A scanner's camera head is tilted by hand through 5 degrees, a few times a day, on a steel shoulder screw. This part guides the screw in an aluminium bar.

- The bar's hole is 14.00 mm across and 8 mm deep, open at both ends.
- The screw's shank is 9.98 mm.
- A thrust bearing's race lies against each end of the hole. The pair is preloaded with 740 N, none of which may pass through this part.
- Radial load: 9 N from the head's weight and up to 20 N from a push.
- No play that can be felt, and no grease, since lenses are close by.
- It must stay in the bar when the screw is drawn out.
- 1,500 a year.

Grease is ruled out and the motion is slow and small, so a plain bush in acetal suits: it runs dry on steel. The pressure is only 29 N / (10 x 7.5 mm) = 0.4 MPa.

It is 7.5 mm long in a hole of 8. Centred, it stays 0.25 mm inside each end, so the thrust races bear on the bar and never on plastic. The outside is turned to 14.06 mm for a light press fit, which holds the bush when the screw is out. Pressing it in squeezes the bore by up to about as much, so that is turned to 10.06 and closes toward the shank's size.

Seat and bore are cut in one chucking to keep them concentric, then the bush is faced to length. Both outer edges have a 0.5 mm chamfer, so it starts straight in the hole.

CAD program (OpenSCAD, mm):

```openscad
// Tilt bush.

$fn = 96;

LEAD_IN = 0.5;
PIN_D = 10;
BUSH_D = 14;
BUSH_L = 7.5;

// A solid of revolution about z through (radius, z).
module turned(profile) {
    rotate_extrude() polygon(profile);
}

// The profile of a ring, with its outer edges broken.
function tube(bore, outside, z0, z1, edge = 0) = [
    [bore / 2, z0],
    each edge > 0
        ? [[outside / 2 - edge, z0], [outside / 2, z0 + edge],
           [outside / 2, z1 - edge], [outside / 2 - edge, z1]]
        : [[outside / 2, z0], [outside / 2, z1]],
    [bore / 2, z1]
];

TILT_BUSH = tube(PIN_D + 0.06, BUSH_D + 0.06, 0, BUSH_L, LEAD_IN);

turned(TILT_BUSH);
```
